A wheel has to be mounted on the end of a live axle. Measure from the wheel's mounting face, outward positive. The axle, of alloy steel, offers a plain seat, 49.9 mm across, from -11 to +20 mm, with a 7 mm bevel at its outer end, and widens to 52 mm at -14 mm; a bearing housing ends at -19 mm. The wheel's disc is 10 mm thick, with a 60.6 mm centre hole and five holes on a 114.3 mm circle for knurled M12 studs that press into 12.7 mm. A snap-on cap has a bead that needs a groove between 12 and 16 mm. Drive torque reaches 2.03 kN m. The carrier steers by skidding, and on hard ground the tyre, 381 mm in radius, is then pushed sideways with up to 5.3 kN. Mud and water surround it, and 400 are needed a year.

The hub must weld soundly to an alloy axle and take pressed studs, so it is S355, turned from bar and left soft. The axle's steel, 42CrMo4, hardens and can crack beside a cold weld, so both pieces are preheated to 250 to 300 °C, welded with a low-hydrogen filler and cooled slowly.

The flange is 144 mm across and 14 mm thick. It reaches from the mounting face back to where the axle has widened, leaving 5 mm to the housing. A 60 mm pilot centres the wheel and carries on to +20 mm, which makes the hub 34 mm long on the axle.

The bore has a 7 mm bevel at the back, and the axle's own bevel makes the groove at the front. With both filled, the torque shears the welds at about 2,030,000 / (2π x 25² x 14) = 37 MPa. The side push bends them harder, at about 5,300 x 381 / (π x 25² x 14) = 73 MPa. That is well below the 170 MPa at which S355 bar of this thickness yields in shear, but it reverses with each turn of the wheel, so the welds' fatigue life is still to be proven on a rig before any hub is sold.

The five stud seats are reamed to 12.7 mm. A groove 4 mm wide and 0.7 mm deep in the pilot holds the cap.

The model, in build123d:

```python
"""Hub. z runs outward along the axle; the wheel's mounting face is at z = 192."""

import math
from build123d import *

HUB_BACK = 178
HUB_FACE = 192
HUB_END = 212
HUB_D = 144
HUB_PILOT = 60
HUB_BORE = 50
STUD_CIRCLE = 114.3
STUD_SEAT = 12.7
HUB_BEVEL = 7  # weld groove at the back of the bore; the axle's own bevel makes the front one
DISC_T = 10


def polar(r, angle, x=0, y=0):
    return x + r * math.cos(math.radians(angle)), y + r * math.sin(math.radians(angle))


def corners(points, inset=0):
    """Each corner (x, y[, size]) of a loop as one point, a chamfer's two (size < 0) or an arc's three; inset moves the loop to its left."""
    out = []
    for k, (x, y, *size) in enumerate(points):
        p = Vector(x, y)
        a, b = (p - Vector(*points[k - 1][:2])).normalized(), (Vector(*points[(k + 1) % len(points)][:2]) - p).normalized()
        turn, left = math.atan2(a.cross(b).Z, a.dot(b)), Vector(-(a + b).Y, (a + b).X).normalized()
        p += left * (inset / math.cos(turn / 2))
        if size and size[0] > 0:
            r = size[0] - math.copysign(1, turn) * inset
            reach = r * abs(math.tan(turn / 2))
            out.append([p - a * reach, p + left * math.copysign(r / math.cos(turn / 2) - r, turn), p + b * reach])
        else:
            out.append([p + a * size[0], p - b * size[0]] if size and size[0] else [p])
    return out


def face_of(runs):
    """The face inside a loop of points, lines (two points) and arcs (three)."""
    edges = []
    for run, following in zip(runs, runs[1:] + runs[:1]):
        if len(run) > 1:
            edges.append(Edge.make_three_point_arc(*run) if len(run) == 3 else Edge.make_line(*run))
        if (Vector(following[0]) - Vector(run[-1])).length > 1e-6:
            edges.append(Edge.make_line(run[-1], following[0]))
    face = Face(Wire(edges))
    return face if face.normal_at().Z > 0 else -face


def outline(points, inset=0):
    return face_of(corners(points, inset))


STUDS = [polar(STUD_CIRCLE / 2, 72 * k) for k in range(5)]
HUB = [(HUB_BORE / 2, HUB_BACK, -HUB_BEVEL), (HUB_D / 2, HUB_BACK, -1), (HUB_D / 2, HUB_FACE, -1), (HUB_PILOT / 2, HUB_FACE), (HUB_PILOT / 2, HUB_END, -1), (HUB_BORE / 2, HUB_END, -1)]
WHEEL_FACE = HUB_FACE + DISC_T
CAP_GROOVE = (WHEEL_FACE + 2, WHEEL_FACE + 6, HUB_PILOT / 2 - 0.7)  # the hub cap's bead snaps into it

with BuildPart() as hub:
    with BuildSketch(Plane.XZ):
        add(outline(HUB))
        with Locations((CAP_GROOVE[2], CAP_GROOVE[0])):
            Rectangle(2, CAP_GROOVE[1] - CAP_GROOVE[0], align=Align.MIN, mode=Mode.SUBTRACT)
    revolve(axis=Axis.Z)
    with Locations([(x, y, HUB_FACE) for x, y in STUDS]):
        Hole(STUD_SEAT / 2)

result = hub.part
```
